We need the rib at span station 1,010 of the drone's outer wing, one per side. All figures are from the wing root's leading edge: x aft, z up.

The skins' inner faces here form a four-digit section of 209 mm chord starting at x = 55, 13% thick, with 3.5% camber at 40%. A 6 mm rod backs the nose, centred at x = 58. The main spar is a 20 mm square tube centred at x = 112, z = 7; the rib is slid along it, to about 4 mm from its outer end. One stringer runs under the top skin at x = 96. It is 2 mm thick and 7 mm deep, with a 1.5 mm notch that drops over the rib. A plate ahead of the aileron closes the wing, its front face at x = 219. A 2 mm lamp lead passes behind the spar.

The rib gathers about 25 N of lift at 4 g. Everything is bonded. 200 a year.

The rib holds the section's shape and passes lift into the spar. Its own share is 25 N, but the spar ends here, so the bending of the wing outboard enters it here too. The wing beyond the next rib, 150 mm inboard, lifts 71 N at 4 g, centred 188 mm out from that rib. That is 13.3 N m, so at most 89 N in all passes between this rib and the spar. On the two upright sides of the spar hole alone it makes 0.7 MPa in the glue, which is little for epoxy on plywood. Laser-cut 3 mm plywood does both, and is varnished against damp.

The outline stands 0.15 mm inside the skins for adhesive. It follows the smaller, outboard face, because the wing tapers. The nose is cut off square behind the rod, and the rear end butts on the closing plate, so the rib is about 158 mm long.

The spar hole is 20.3 mm square. In a section only 27 mm deep that leaves about 2 mm of wood over its front upper corner. This is the rib's weak spot until spar and skins are bonded to it, so it wants care on the bench.

A slot 5.5 mm deep takes the stringer, with a solid post left below it. One opening ahead of the spar and one behind save weight, with a border of just over 4 mm along the skins. The lamp lead uses the rear one.

CAD program (CadQuery, mm):

```python
"""Rib D. x and z are the wing's; y = 0 is the middle of the rib's thickness, at span station 1010."""

import math
import cadquery as cq

BOND = 0.15  # glue line
SEAM = 0.08  # each shell stands this far from its parting plane
RIB_PLY = 3
HALF_SPAN = 1250
PANEL_JOINT = 385
ROOT_CHORD = 280
TIP_CHORD = 182
TIP_SETBACK = 76
CAMBER, WING_THICK = 0.035, 0.13
SPAR_X = 112
SPAR_Z = 7
SPAR = 20
NOSE_ROD = 6
NOSE_ROD_X = 3
STRINGER_PLY = 2
STRINGER = 7
STRINGER_NOTCH = 1.5
STRINGER_X = 96  # the one stringer that reaches this rib, on the upper skin
FLAP_CHORD = 34
AILERON_Y = 965
COVE = 8


def foil(chord, camber, thick, side, off, end=1.0, count=16):
    """Points of a NACA four-digit section, upper (side 1) or lower (-1), standing off the skin's inner face by off."""
    def at(u):
        x = u * u
        half = 5 * thick * (0.2969 * u - 0.126 * x - 0.3516 * x ** 2 + 0.2843 * x ** 3 - 0.1036 * x ** 4)
        mean = camber * (1 - ((x - 0.4) / (0.4 if x < 0.4 else 0.6)) ** 2)
        return complex(x, mean + side * half) * chord
    points = [(-off - chord / 1500, 0)]  # draft at the parting
    for k in range(1, count + 1):
        u = math.sqrt(end) * k / count
        along = at(u + 1e-5) - at(u - 1e-5)
        p = at(u) + side * off * 1j * (1 if u == 1 else along / abs(along))
        points.append((p.real, p.imag + side * SEAM))
    return points


def wing(y):
    """Leading edge, chord, camber and thickness at a span station."""
    share = max(y - PANEL_JOINT, 0) / (HALF_SPAN - PANEL_JOINT)
    return TIP_SETBACK * share, ROOT_CHORD + (TIP_CHORD - ROOT_CHORD) * share, CAMBER, WING_THICK


def wing_edges(y, off, end):
    """The section's upper and lower curves, less the tip of the nose."""
    x0, *section = wing(y)
    edges = []
    for side in (1, -1):
        row = [cq.Vector(x0 + x, z, 0) for x, z in foil(*section, side, off, end)]
        edges.append(cq.Edge.makeSpline(row, parameters=list(range(len(row)))).trim(2, len(row) - 1))
    return edges


def wing_outline(y, off, end):
    upper, lower = wing_edges(y, off, end)
    back = cq.Edge.makeLine(upper.endPoint(), lower.endPoint())
    front = cq.Edge.makeLine(lower.startPoint(), upper.startPoint())
    return cq.Wire.assembleEdges([upper, back, lower, front])


def wing_z(x, y, side, off):
    x0, *section = wing(y)
    row = foil(*section, side, off, count=200)
    k = next(k for k, p in enumerate(row) if p[0] > x - x0)
    (xa, za), (xb, zb) = row[k - 1], row[k]
    return za + (zb - za) * (x - x0 - xa) / (xb - xa)


def hinge_x(y):
    sweep = (ROOT_CHORD - TIP_CHORD - TIP_SETBACK) / (HALF_SPAN - PANEL_JOINT)
    return sum(wing(AILERON_Y)[:2]) - FLAP_CHORD - (y - AILERON_Y) * sweep


def upright(x):
    """A wall across the section, as two points from bottom to top."""
    return cq.Vector(x, 0, 0), cq.Vector(x, 1, 0)


def corner(edge, side, wall, way, radius):
    """Where a corner's arc leaves the curve (its parameter), and the arc's points from the curve to the wall.

    way is 1 at a hole's front wall and -1 at its back wall."""
    foot, top = wall
    up = (top - foot).normalized()
    inward = cq.Vector(up.y, -up.x, 0) * way

    def centre(t):
        along = edge.tangentAt(t, mode="parameter")
        return edge.positionAt(t, mode="parameter") + cq.Vector(along.y, -along.x, 0) * (side * radius)

    low, high = 2.0, 16.0
    for _ in range(50):
        t = (low + high) / 2
        if way * ((centre(t) - foot).dot(inward) - radius) < 0:
            low = t
        else:
            high = t
    c = centre(t)
    on_edge = edge.positionAt(t, mode="parameter")
    on_wall = c - inward * radius
    middle = c + (on_edge + on_wall - c * 2).normalized() * radius
    return t, (on_edge, middle, on_wall)


def rounded_hole(upper, lower, front, back, radius):
    """The outline of a hole between two curves and two walls."""
    t0, upper_front = corner(upper, 1, front, 1, radius)
    t1, upper_back = corner(upper, 1, back, -1, radius)
    t2, lower_front = corner(lower, -1, front, 1, radius)
    t3, lower_back = corner(lower, -1, back, -1, radius)
    return cq.Wire.assembleEdges([
        upper.trim(t0, t1),
        cq.Edge.makeThreePointArc(*upper_back),
        cq.Edge.makeLine(upper_back[2], lower_back[2]),
        cq.Edge.makeThreePointArc(*reversed(lower_back)),
        lower.trim(t2, t3),
        cq.Edge.makeThreePointArc(*lower_front),
        cq.Edge.makeLine(lower_front[2], upper_front[2]),
        cq.Edge.makeThreePointArc(*reversed(upper_front)),
    ])


y = 1010

face = y + RIB_PLY / 2
x0, chord, *_ = wing(face)
end = (hinge_x(face) - COVE - RIB_PLY - SEAM - x0) / chord

upper, lower = wing_edges(face, -4.5, 0.7)
web = (SPAR + 12) / 2
front_hole = rounded_hole(upper, lower, upright(x0 + web), upright(STRINGER_X - 9 / 2), 2)
rear_hole = rounded_hole(upper, lower, upright(SPAR_X + web), (lower.endPoint(), upper.endPoint()), 2)
holes = cq.Sketch().face(front_hole).face(rear_hole)

nose_notch = cq.Workplane("XY").box(NOSE_ROD + 2 * BOND, 2 * RIB_PLY, 40).translate((x0 + NOSE_ROD_X, 0, 0))

spar_hole = (
    cq.Workplane("XY")
    .box(SPAR + 2 * BOND, 2 * RIB_PLY, SPAR + 2 * BOND)
    .edges("|Y")
    .fillet(1)
    .translate((SPAR_X, 0, SPAR_Z))
)

# the stringer's edge lies against the skin
slot_z = min(wing_z(STRINGER_X + u * STRINGER_PLY / 2, y, 1, -SEAM) for u in (-1, 1)) - (STRINGER - STRINGER_NOTCH)
stringer_slot = (
    cq.Workplane("XY")
    .box(STRINGER_PLY + 2 * BOND, 2 * RIB_PLY, 40 - slot_z, centered=(True, True, False))
    .translate((STRINGER_X, 0, slot_z))
)

rib = (
    cq.Workplane("XZ")
    .placeSketch(cq.Sketch().face(wing_outline(face, -BOND, end)))
    .extrude(RIB_PLY / 2, both=True)
    .cut(cq.Workplane("XZ").placeSketch(holes).extrude(RIB_PLY, both=True))
    .cut(nose_notch)
    .cut(spar_hole)
    .cut(stringer_slot)
)

result = rib
```
